Cables in a hand controller's upper arm turn 90° into a hollow elbow pin. The pin turns 110° against the arm and would chafe them, so a still guide is needed between the two.

Take the elbow bearing's face as zero, positive toward the arm's cover, whose inside is at 7. The arm's bore here is 23.2 mm. The pin's hexagon head, 16.2 across corners, stands up to 2.3. The head has a counterbore of 9.4 mm down to -2.5, with a 1.2 mm chamfer at its mouth, and a 7 mm bore below. The bearing's outer ring stands still, its inner ring turns. The cables arrive from one side in a channel 9.5 mm wide, with its floor at 0.5. Two bundles, 2.4 and 2.8 mm thick, lie side by side; their 5.6 mm connector must pass too. 30 a year.

It has a curved way, a thin nose and a cup in one small piece that carries no load. At 30 a year, PA12 sintered from powder makes that without tools.

The nose reaches into the pin's counterbore with 0.5 mm of air all round and at its tip. Its bore is 6.4 mm, which passes the connector, and its wall 1 mm. The mouth is rounded to 3.2 mm, and the way from the channel to 8, so the cables meet no sharp edge.

Round the pin's head the part forms a cup with 1 mm to spare at the corners. The cup's rim, 22.6 mm outside and 18.3 inside, stands on the bearing's outer ring only. The other end stops 0.3 mm short of the cover, which so holds the part in without a screw.

A tail 9 mm wide lies in the cable channel and keeps it from turning with the pin.

CAD program (OpenSCAD, mm):

```openscad
// Fairlead. z runs along the pin's axis, away from the cover: the bearing's face is at z = 63, the cover's inside at z = 56. The cable channel lies toward -y.

$fn = 96;

BEARING_FLANGE = [23, 1.1];
COVER = 2;
ARM_X = [54, 79.5];
ELBOW_BEARINGS = [63, 74];
ELBOW_HEX = 14;
FAIRLEAD_X = [59.2, 65];
FAIRLEAD_BORE = 6.4;
FAIRLEAD_WALL = 1;
FAIRLEAD_TAIL = [9, 16];

ELBOW_HEAD_R = ELBOW_HEX / sqrt(3) + 0.05;

face = FAIRLEAD_X[0];
tip = FAIRLEAD_X[1];
low = ARM_X[0] + COVER + 0.3;
high = ELBOW_BEARINGS[0];
bore = FAIRLEAD_BORE / 2;
nose = bore + FAIRLEAD_WALL;
back = face + FAIRLEAD_WALL;
rim = ELBOW_HEAD_R + 1;
width = FAIRLEAD_TAIL[0];
length = FAIRLEAD_TAIL[1];

flange_r = BEARING_FLANGE[0] / 2 - 0.2;
chamfer = 0.4;
tip_radius = 0.4;
mouth_radius = 3.2;
way_radius = 8;
eps = 0.01;

// Points on an arc from angle a0 to angle a1.
function arc(centre, r, a0, a1, steps = 24) =
    [for (i = [0:steps]) let (a = a0 + (a1 - a0) * i / steps) centre + r * [cos(a), sin(a)]];

module body() {
    rotate_extrude()
        polygon(concat(
            arc([bore + tip_radius, tip - tip_radius], tip_radius, 90, 180),
            arc([bore + mouth_radius, face + mouth_radius], mouth_radius, 180, 270),
            [
                [rim - 1, face], [rim - 1, low],
                [flange_r, low], [flange_r, high - chamfer], [flange_r - chamfer, high],
                [rim, high], [rim, back],
                [nose + 1.3, back], [nose, back + 1.3], [nose, tip]
            ]
        ));
}

// keys it in the cable channel
module tail() {
    translate([-width / 2, -length, low])
        cube([width, length - rim - 0.5, high - 0.8 - low]);
}

// The cable's way out, its ceiling rising toward the end of the tail.
module way() {
    slope = atan(1 / 3);
    rotate([90, 0, 90])
        linear_extrude(2 * bore, center = true)
            polygon(concat(
                [[2 - rim, low - eps], [2 - rim, face]],
                arc([3 - length + way_radius * tan(slope / 2), face + way_radius],
                    way_radius, 270, 270 - slope),
                [[-length - eps, face + 1 + eps / 3], [-length - eps, low - eps]]
            ));
}

difference() {
    union() {
        body();
        tail();
    }
    way();
}
```
